- A loose, equal-sided triangular shape for a child's stacking lorry.
- It sits on an upright peg, 6.9 mm in diameter and 41.5 mm tall above the deck, three to a stack, with a short tip left showing.
- Measured from that peg's centre, a headboard is 28 mm away. The next peg is at 55.5 mm, and blocks on it reach up to 27.7 mm towards this one.
- It has to turn freely on the peg and fit either way up.
- The user is three or over: expect drops on hard floors, and points pressed into hands.
- Damp wiping; coatings to EN 71-3.
- 15,000 a year.

A triangle has the longest reach for its area, so the side is made as long as the neighbours allow with a little in hand. At 51 mm a side, with the points rounded to 3 mm, it reaches 26.4 mm. Add 0.65 mm of play on the peg and it still clears the headboard by 0.9 mm and the next stack by 0.7 mm.

The rounding also blunts the points for hands and for falls. The edges of both faces are rounded to 1.5 mm.

The bore is 8.2 mm, for easy threading, and leaves 10.6 mm of wood to the middle of each side. At 12.5 mm thick, three blocks leave 4 mm of peg showing.

It is beech, routed from planed board, drum-sanded and finished in water-based paint.

CAD program (OpenSCAD, mm):

```openscad
// Triangle block.

$fn = 96;

BLOCK_T = 12.5;
BLOCK_BORE_D = 8.2;
BLOCK_EDGE_R = 1.5;
BLOCK_CORNER_R = 3;
TRIANGLE_SIDE = 51;

eps = 0.01;

// Upright round post with its top and bottom edges filleted
module rounded_post(r, h, edge_r) {
    step = 360 / $fn;
    rotate_extrude()
        polygon([
            [0, 0],
            for (a = [-90 : step : 0])
                [r - edge_r + edge_r * cos(a), edge_r + edge_r * sin(a)],
            for (a = [0 : step : 90])
                [r - edge_r + edge_r * cos(a), h - edge_r + edge_r * sin(a)],
            [0, h]
        ]);
}

module triangle_block() {
    // Distance from the centre to the axis of each rounded corner
    corner_pos = TRIANGLE_SIDE / sqrt(3) - 2 * BLOCK_CORNER_R;

    difference() {
        hull()
            for (a = [0, 120, 240])
                rotate(a)
                    translate([corner_pos, 0, 0])
                        rounded_post(BLOCK_CORNER_R, BLOCK_T, BLOCK_EDGE_R);

        translate([0, 0, -eps])
            cylinder(d = BLOCK_BORE_D, h = BLOCK_T + 2 * eps);
    }
}

triangle_block();
```
